A clutch inside a greased gear case is worked from outside through one sliding rod; please design that rod. Measure from the machine's centre plane, outward positive.

The rod slides in an 8 mm reamed boss from 26.5 to 38.5, which must hold grease back with a 5.5 × 1.5 O-ring. Outside, its end rides in a lever's cam track, 6.4 mm wide, whose floor lies at 45.25 in drive. The cam pushes the rod inward by up to 4.1 mm. Inside, it carries a 3 mm fork with a 5.3 mm hole, lying from −10 to −7, held by an M5 nut 4.7 mm high. A spring presses the fork outward with 18 to 24 N. The inner end is guided by a 4 mm hole in a post, from −20.5 to −31.5. The nut is tightened from the inner end, when the rod would otherwise turn. Yearly need: 1,500.

The cam end wears and the rest only slides, so I turn the rod from C45 and harden the nose alone.

The body is 7.95 mm in the 8 mm boss. Its inner shoulder at −7 takes the fork, and an M5 thread behind it takes the nut. The thread ends at −16. After the full stroke it stands at −20.1, still 0.4 mm short of the post.

From there a 3.85 mm tail runs to −27 and slides in the post's hole, so the rod is guided at both ends. At full stroke it stops 0.4 mm above the hole's floor. A slot 1 mm wide across the tail takes a screwdriver while the nut is tightened.

The O-ring groove is 5.6 mm across and 2.1 wide, centred at 33.5. It squeezes the ring by 20% and stays inside the boss over the whole stroke.

The nose is a 5 mm ball end, which slides up the ramp without an edge to dig in.

CAD program (build123d, mm):

```python
"""Shift rod."""

import math
from typing import NamedTuple
from build123d import *

X, Y, Z = Vector(1, 0, 0), Vector(0, 1, 0), Vector(0, 0, 1)
RUNNING = 0.05
FORK_Y = -8.5
FORK_T = 3
ROD_D = 8
ROD_THREAD = 5
ROD_TAIL_D = 4
ROD_NOSE_D = 5
ROD_END_Y, ROD_THREAD_Y, ROD_RING_Y, ROD_SLOT = -27, (-16, -9), 33.5, (1, 1.5)
CLUTCH_BOSS_Y = 38.5
LEVER_T = 10
LEVER_PIN_L = LEVER_T + 0.25  # ISO 7379
CAM_DEPTH = 6.5
RING_SEAT = 1.2
RING_GROOVE_W = 2.1


def place(at, along=Z, spin=0):
    """A location whose z points along a direction."""
    along = Vector(along).normalized()
    across = Y if abs(along.X) > 0.99 else X - along * along.X
    return Plane(origin=tuple(at), x_dir=across, z_dir=along).location * Rot(0, 0, spin)


def outline(points, plane=Plane.XY):
    """A sketch through corners (u, v) or (u, v, radius)."""
    if sum(a[0] * b[1] - b[0] * a[1] for a, b in zip(points, [*points[1:], points[0]])) < 0:
        points = points[::-1]
    with BuildSketch() as sketch:
        Polygon(*[p[:2] for p in points], align=None)
        for u, v, *radius in points:
            if radius and radius[0]:
                fillet(sketch.vertices().sort_by_distance((u, v, 0))[0], radius[0])
    return sketch.sketch.moved(plane.location)


def panel(u0, u1, v0, v1, radius=0):
    return [(u0, v0, radius), (u1, v0, radius), (u1, v1, radius), (u0, v1, radius)]


def revolved(points):
    """A solid of revolution about z through (radius, z)."""
    with BuildPart() as part:
        revolve(outline(points, Plane.XZ), Axis.Z)
    return part.part


def cut_holes(holes):
    for hole in holes:
        r = (hole.d - hole.pitch) / 2
        point = r * math.tan(math.radians(31)) * (hole.kind in ("drill", "tap"))
        if hole.kind == "sink":
            wall = [(r, 0)]
        elif hole.pitch:
            wall = [(hole.d / 2, 0), (hole.d / 2, hole.thread), (r, hole.thread), (r, hole.depth)]
        else:
            wall = [(r, 0), (r, hole.depth)]
        add(revolved([(0, 0), *wall, (0, hole.depth + point)]).moved(place(hole.at, hole.along)), mode=Mode.SUBTRACT)


class Turned(NamedTuple):
    """A round piece along z: outside and inside as (radius, z) with z rising, grooves as (radius, from, to)."""
    outside: list
    inside: list = []
    grooves: list = []
    holes: list = []


def stepped(start, *steps, edge=0.4, inside=False):
    """A contour from steps (diameter, end) or (diameter, end, chamfer); free corners are chamfered."""
    points, way = [], -1 if inside else 1
    for k, (d, end, *own) in enumerate(steps):
        r, size = d / 2, own[0] if own else edge
        rises = [way * (r - steps[j][0] / 2) if 0 <= j < len(steps) else size * 2 for j in (k - 1, k + 1)]
        first, last = (size if rise > size else 0 for rise in rises)
        points += [(r - way * first, start), (r, start + first)] if first else [(r, start)]
        points += [(r, end - last), (r - way * last, end)] if last else [(r, end)]
        start = end
    return points


def ring_groove(radius, z):
    return radius, z - RING_GROOVE_W / 2, z + RING_GROOVE_W / 2


def turn(piece):
    ends = piece.inside[::-1] or [(0, piece.outside[-1][1]), (0, piece.outside[0][1])]
    revolve(outline([*piece.outside, *ends], Plane.XZ), Axis.Z)
    for radius, start, end in piece.grooves:
        revolve(outline(panel(radius, 40, start, end), Plane.XZ), Axis.Z, mode=Mode.SUBTRACT)
    cut_holes(piece.holes)


LEVER_Y = CLUTCH_BOSS_Y + LEVER_PIN_L  # its outer face, which the spring holds against the pin's head
ROD_TIP_Y, FORK_FACE_Y = LEVER_Y - LEVER_T + CAM_DEPTH, FORK_Y - FORK_T / 2
SHIFT_ROD = Turned(stepped(ROD_END_Y, (ROD_TAIL_D - 0.15, ROD_THREAD_Y[0], 0.5), (ROD_THREAD, FORK_FACE_Y + FORK_T), (ROD_D - RUNNING, CLUTCH_BOSS_Y - 0.5), (ROD_NOSE_D, ROD_TIP_Y, 0), edge=0.3),
                   grooves=[ring_groove(ROD_D / 2 - RING_SEAT, ROD_RING_Y)])

with BuildPart() as part:
    turn(SHIFT_ROD._replace(outside=[*SHIFT_ROD.outside[:-1], (ROD_NOSE_D / 2, ROD_TIP_Y - ROD_NOSE_D / 2)]))
    with Locations((0, 0, ROD_TIP_Y - ROD_NOSE_D / 2)):
        Sphere(ROD_NOSE_D / 2)
    with Locations((0, 0, ROD_END_Y)):  # a screwdriver holds the rod while its nut is tightened
        Box(ROD_D, ROD_SLOT[0], 2 * ROD_SLOT[1], mode=Mode.SUBTRACT)

result = part.part
```
